Closes the rear of a servo motor and carries its two sockets. Datum: the middle of the housing's flat rear face, z to the rear; mm.

- Housing: 172 square with 45 mm corner bevels; four M6 threads at x ±78, y ±37, 18 deep.
- Inside, a brake 116 across reaches z 12, a resolver 52 across reaches z 30, and a screw head on the axis reaches z 35. Loose leads must pass over and beside them.
- Sockets: one with an M20 × 1.5 rear thread and a 27 mm hexagon, one with M12 × 1.5 and a 15 mm hexagon. Both point out of the −y side, next to each other.
- Damp hall with splashes; the joint is sealed with a film of sealant.
- No load but the pull of the plugs.
- Three motors a robot, so 1,200 a year.

At 1,200 a year a die would be slow to pay back, so the cover is sand-cast in A356 on a core, with 6 mm walls and 1° draft. It follows the housing's eight-sided outline.

The cover is 54 mm high. Its ceiling is at z 48, which leaves 13 mm over the screw head for the leads.

Screws through the full height would have to be long. Instead each screw has an open flute down the outside, 13 mm wide, that ends in a foot 7 mm thick. Short M6 × 20 screws then hold the cover, and their heads lie within the outline. The walls bulge inward round the flutes and keep the inside closed.

Only the rim is faced, for the sealant. The feet get spot faces for the screw heads. The two socket threads go straight into the lower wall, 27 mm apart, so both hexagons can turn.

On raw sand-cast skin a sealing ring can't be relied on to keep splashes out. So each socket thread has a spot face square to it and 1 mm deep, 33 mm across for the large hexagon and 19 mm for the small one; 5 mm of wall remains there.

The model, in build123d:

```python
"""Main motor cover. Here z = 0 is the motor's seat; the brief's datum, the housing's rear face, lies at z 206."""

import math
from collections import defaultdict
from functools import cache
from typing import NamedTuple
from build123d import *

STOCK = 4  # on machined cast faces unless a cut gives its own; this cover has 2, and 1 under its sockets
DRAFT = 2
LEAD_IN = 0.8
PITCH = {3: 0.5, 4: 0.7, 5: 0.8, 6: 1, 8: 1.25, 10: 1.5, 12: 1.75, 16: 2, 20: 2.5, 24: 3}
CLEAR = {3: 3.4, 4: 4.5, 5: 5.5, 6: 6.6, 8: 9, 10: 11, 12: 13.5, 16: 17.5, 20: 24, 24: 30}
HEAD = {3: 5.5, 4: 7, 5: 8.5, 6: 10, 8: 13, 10: 16, 12: 18, 16: 24}  # ISO 4762


class Motor(NamedTuple):
    """A servo motor; z runs from its seat toward the end cover."""
    width: float
    bevel: float
    flange_t: float
    housing_end: float
    length: float
    spigot_d: float
    mount: tuple  # screw, half pitch
    tie: tuple  # screw, x, y
    stator: tuple  # bore, outside, from, to
    shield: tuple  # from, to
    front_bearing: tuple
    rear_bearing: tuple
    wave: tuple  # the washer that preloads both: bore, outside, sheet, working height
    seal: tuple
    brake: tuple  # bore, outside, length, screw, screw radius
    key: tuple  # under the brake's hub, DIN 6885: width, length, depth in the shaft
    resolver: tuple  # bore, outside, length
    drive: tuple  # hexagon, its depth, screw
    pilot_d: float  # centres the pinion, over the first half of that depth
    teeth: tuple  # the pinion's, from and to


MAIN_MOTOR = Motor(172, 45, 18, 206, 260, 130, (12, 71), (6, 78, 37), (110, 156, 22, 148), (154, 172), (35, 72, 17), (25, 52, 15), (43.5, 51.6, 0.6, 2.4), (35, 52, 7),
                   (22, 116, 46, 5, 51), (6, 25, 3.5), (12, 52, 24), (19, 24, 8), 24, (-50, -30))
COVER_WALL = 6
COVER_DRAFT = 1
COVER_FOOT = 7  # under each of the cover's screws, which lie in flutes along its edges
SOCKET_SPOT = 1  # depth of the spot faces on which the sockets' rings seal
M23_SOCKET = (20, 27, 23)
M12_SOCKET = (12, 15, 12)
X, Y, Z = Vector(1, 0, 0), Vector(0, 1, 0), Vector(0, 0, 1)


def polar(r, angle):
    return r * math.cos(math.radians(angle)), r * math.sin(math.radians(angle))


def corners_of(x, y):
    return [(x, y), (-x, y), (-x, -y), (x, -y)]


def along(at, way, x=None):
    """A place whose z points along way."""
    way = Vector(way).normalized()
    x = Vector(x) if x is not None else Y if abs(way.X) > 0.9 else X
    return Plane(Vector(at), x - way * x.dot(way), way).location


def upward(edges):
    face = Face(Wire(edges))
    return face if face.normal_at().Z > 0 else -face


def rounded(corners):
    """A polygon of (x, y, corner radius)."""
    points, turns = [Vector(x, y) for x, y, _ in corners], []
    for k, (point, (_, _, r)) in enumerate(zip(points, corners)):
        a, b = (points[k - 1] - point).normalized(), (points[(k + 1) % len(points)] - point).normalized()
        half = math.acos(max(-1, a.dot(b))) / 2
        turns.append((point + a * r / math.tan(half), point + (a + b).normalized() * (r / math.sin(half) - r), point + b * r / math.tan(half)) if r else (point, None, point))
    return joined(turns)


def belt(circles):
    """The outline drawn anticlockwise round circles (x, y, r); a negative r is a hollow."""
    normals = [math.degrees(math.atan2(b[1] - a[1], b[0] - a[0]) - math.acos((a[2] - b[2]) / math.dist(a[:2], b[:2]))) for a, b in zip(circles, circles[1:] + circles[:1])]
    turns = []
    for k, (x, y, r) in enumerate(circles):
        sweep = (normals[k] - normals[k - 1]) % 360 - 360 * (r < 0)
        turns.append([Vector(x, y) + Vector(polar(r, normals[k - 1] + sweep * f)) for f in (0, 0.5, 1)])
    return joined(turns)


def joined(turns):
    edges = []
    for k, (start, middle, end) in enumerate(turns):
        if middle is not None:
            edges.append(Edge.make_three_point_arc(start, middle, end))
        edges.append(Edge.make_line(end, turns[(k + 1) % len(turns)][0]))
    return upward(edges)


def slab(face, height, edge=0, draft=DRAFT):
    """A drafted extrusion from z = 0, with its top edge rounded."""
    solid = Solid.extrude_taper(face, (0, 0, height), draft) if draft else Solid.extrude(face, (0, 0, height))
    return solid.fillet(edge, solid.edges().group_by(Axis.Z)[-1]) if edge else solid


def boss(at, way, d, length, draft=DRAFT):
    """A round boss that is d across at its tip."""
    plane = Plane(along(at, way))
    return Solid.make_cone(d / 2 + length * math.tan(math.radians(draft)), d / 2, length, plane) if draft else Solid.make_cylinder(d / 2, length, plane)


def spun(corners):
    """A profile of (r, z) or (r, z, corner radius), turned about z."""
    return Solid.revolve(Plane.XZ * rounded([(*c, 0)[:3] for c in corners]), 360, Axis.Z)


class Cut(NamedTuple):
    """A machined feature: at is its mouth, way points into the metal."""
    kind: str  # face, seat, spigot, groove, sink, spot, drill, ream or tap
    at: Vector
    way: Vector
    d: float
    depth: float
    pitch: float = 0
    cored: float = 0  # the diameter that is there before

    @property
    def core_depth(self):
        return self.depth + 3 * self.pitch

    @property
    def countersunk(self):
        return self.kind == "seat" or self.kind == "ream" and self.d > 20


def faced(at, way, d, cored=0, stock=STOCK):
    return [Cut("face", Vector(at), way, d, stock, cored=cored)]


def drilled(places, way, d, depth):
    return [Cut("drill", Vector(at), way, d, depth) for at in places]


def tapped(places, way, d, depth, pitch=0):
    return [Cut("tap", Vector(at), way, d, depth, pitch or PITCH[d]) for at in places]


def at_z(points, z):
    return [(x, y, z) for x, y in points]


def machine(cuts):
    """Takes the features out of the part that is being built."""
    tools = defaultdict(list)
    for cut in cuts:
        r, core, deep = cut.d / 2, (cut.d - cut.pitch) / 2, cut.depth
        mouth = [(0, 0), (r + LEAD_IN, 0), (r, LEAD_IN)] if cut.countersunk else [(0, 0), (r, 0)]
        profile = {"face": [(0, -deep - 1), (r, -deep - 1), (r, 0), (0, 0)],
                   **dict.fromkeys(("seat", "sink", "spot"), [*mouth, (r, deep), (0, deep)]),
                   "spigot": [(r - LEAD_IN, 0), (cut.cored / 2, 0), (cut.cored / 2, deep), (r, deep), (r, LEAD_IN)],
                   "groove": [(cut.cored / 2, 0), (r, 0), (r, deep), (cut.cored / 2, deep)],
                   **dict.fromkeys(("drill", "ream"), [*mouth, (r, deep), (0, deep + 0.6 * r)]),
                   "tap": [*mouth, (r, deep), (core, deep), (core, cut.core_depth), (0, cut.core_depth + 0.6 * core)]}[cut.kind]
        tools[cut.kind, cut.d, cut.kind == "tap" or tuple(cut.way)].append(along(cut.at, cut.way) * spun(profile))
    for alike in tools.values():
        add(alike, mode=Mode.SUBTRACT, clean=False)


def octagon(width, bevel, r=0):
    a, b = width / 2, width / 2 - bevel
    return [(x, y, r) for x, y in ((a, -b), (a, b), (b, a), (-b, a), (-a, b), (-a, -b), (-b, -a), (b, -a))]


def tie_screws(motor):
    return corners_of(*motor.tie[1:])


def socket_places(motor):
    """Power and signal outlets in the cover's underside, on the floors of their spot faces."""
    z = (motor.length - motor.housing_end - COVER_WALL) / 2
    out = Vector(0, *polar(1, 180 - COVER_DRAFT))
    return [along((x, z * math.tan(math.radians(COVER_DRAFT)) - motor.width / 2, motor.housing_end + z), out) * Pos(0, 0, -SOCKET_SPOT) for x in (-11, 16)]


def motor_cover_cuts(motor):
    size, feet = motor.tie[0], at_z(tie_screws(motor), motor.housing_end + COVER_FOOT)
    return faced((0, 0, motor.housing_end), Z, 1.2 * motor.width, stock=2) + [Cut("spot", Vector(at) + Z * 2, -Z, HEAD[size] + 2, 2) for at in feet] + drilled(feet, -Z, CLEAR[size], COVER_FOOT + 1)


def socket_holes(motor):
    """Each thread with its spot face, which clears the corners of the socket's hexagon."""
    return [cut for place, socket in zip(socket_places(motor), (M23_SOCKET, M12_SOCKET))
            for cut in faced(place.position, -place.z_axis.direction, math.ceil(2 * socket[1] / math.sqrt(3)) + 1, stock=SOCKET_SPOT)
            + tapped([place.position], -place.z_axis.direction, socket[0], COVER_WALL + 4, 1.5)]


def flute_width(motor):
    return HEAD[motor.tie[0]] + 3


@cache
def motor_cover_room(motor):
    height, flute = motor.length - motor.housing_end, flute_width(motor)
    with BuildPart() as room:
        add(Pos(0, 0, motor.housing_end - 2) * slab(rounded(octagon(motor.width - 2 * COVER_WALL, motor.bevel - 3, 6)), height + 2 - COVER_WALL, 3, COVER_DRAFT))
        add([boss((x, y, motor.length), -Z, flute + 2 * COVER_WALL - 1, height + 3, COVER_DRAFT) for x, y in tie_screws(motor)], mode=Mode.SUBTRACT)
    return room.part


@cache
def motor_cover_casting(motor):
    height, flute = motor.length - motor.housing_end, flute_width(motor)
    with BuildPart() as casting:
        add(Pos(0, 0, motor.housing_end - 2) * slab(rounded(octagon(motor.width + 4 * math.tan(math.radians(COVER_DRAFT)), motor.bevel, 6)), height + 2, 3, COVER_DRAFT))
        add(motor_cover_room(motor), mode=Mode.SUBTRACT)
        add([Pos(0, 0, motor.housing_end + COVER_FOOT + 2) * slab(belt([(x, y, flute / 2), (1.3 * x, 1.3 * y, flute)]), height, draft=-COVER_DRAFT) for x, y in tie_screws(motor)], mode=Mode.SUBTRACT)
    return casting.part


motor = MAIN_MOTOR

with BuildPart() as cover:
    add(motor_cover_casting(motor))
    machine(motor_cover_cuts(motor) + socket_holes(motor))

result = cover.part
```
